Users in thick gloves open an undercounter freezer several times an hour. They need a pull that can be gripped at any height of the door.

Positions in mm, from the door's centreline and front face:
- Two steel brackets, 2.28 thick, lie across the door's top and bottom edges and reach forward. Their facing sides are 748 apart.
- Each bracket has two 4.5 holes: one 286.5 left and 55.5 forward, the other 268.5 left and 34.5 forward.
- Stay within the door's edge, 297.5 left. The bench allows 120 in front of the door.
- Leave room for gloved fingers between handle and door.
- An iced door may be pulled with 200 N anywhere along the handle, without damage.
- It is wiped with detergent and 70% ethanol.
- 2,000 a year; the maker has little money for tooling.

A full-height grip of constant section suits an extrusion: one inexpensive die, then sawing to 748 so that it fits between the brackets. Aluminium 6063 extrudes cleanly, and its natural oxide stands up to mild detergent and ethanol.

The section is an angle, 27 wide and 30 deep, with walls of 4.5. Its front leg gives the fingers an edge to hook behind, and 30 mm stay free between the rear leg and the door. The outer corner is rounded to R12 for the palm.

Both edges end in a round bead of 9 mm, in line with the brackets' holes. A 4.5 wall would leave next to nothing round an M4 thread; the bead leaves 2.5. Each end is tapped 12 deep in holes drilled to 15.

With 200 N at mid-length, the bending moment is 200 × 748 / 4 = 37,400 N mm. Over a section modulus of about 1,000 mm³ that makes 37 MPa, far below the alloy's yield.

The model, in build123d:

```python
"""Handle. The origin is the outer corner, before rounding, at the lower end: 264 left of the door's centreline and 60 forward of its face.
x points right, y back to the door and z up."""

from build123d import *

DOOR_LOW = 25
DOOR_TOP = 773
DOOR_H = DOOR_TOP - DOOR_LOW
GRIP_W = 27
GRIP_D = 30
GRIP_R = 12
GRIP_WALL = 4.5
GRIP_PORTS = [(GRIP_WALL - GRIP_W, GRIP_WALL), (-GRIP_WALL, GRIP_D - GRIP_WALL)]
GRIP_TAP = 12
GRIP_DRILL = 15
X, Y, Z = (1, 0, 0), (0, 1, 0), (0, 0, 1)
LEFT = (-1, 0, 0)
CUT = Mode.SUBTRACT


def at(point, way=Z):
    """A place whose z axis points the given way."""
    return Plane(point, x_dir=Y if way in (X, LEFT) else X, z_dir=way).location


def holes(d, way, points, reach=8):
    with Locations(*[at(p, way) for p in points]):
        Cylinder(d / 2, 2 * reach, mode=CUT)


def handle_section():
    (tip_x, _), (_, tip_y) = GRIP_PORTS
    w = GRIP_WALL
    with BuildSketch() as section:
        Polygon((tip_x, 0), (0, 0), (0, tip_y), (-w, tip_y), (-w, w), (tip_x, w), align=None)
        for corner, radius in (((-w, w, 0), GRIP_R - w), ((0, 0, 0), GRIP_R)):
            fillet(section.vertices().sort_by_distance(corner)[0], radius)
        with Locations(*GRIP_PORTS):
            Circle(w)
    return section.sketch


with BuildPart() as handle:
    extrude(handle_section(), amount=DOOR_H)
    ends = [(x, y, z) for x, y in GRIP_PORTS for z in (0, DOOR_H)]
    holes(4, Z, ends, GRIP_TAP)
    holes(3.3, Z, ends, GRIP_DRILL)

result = handle.part
```
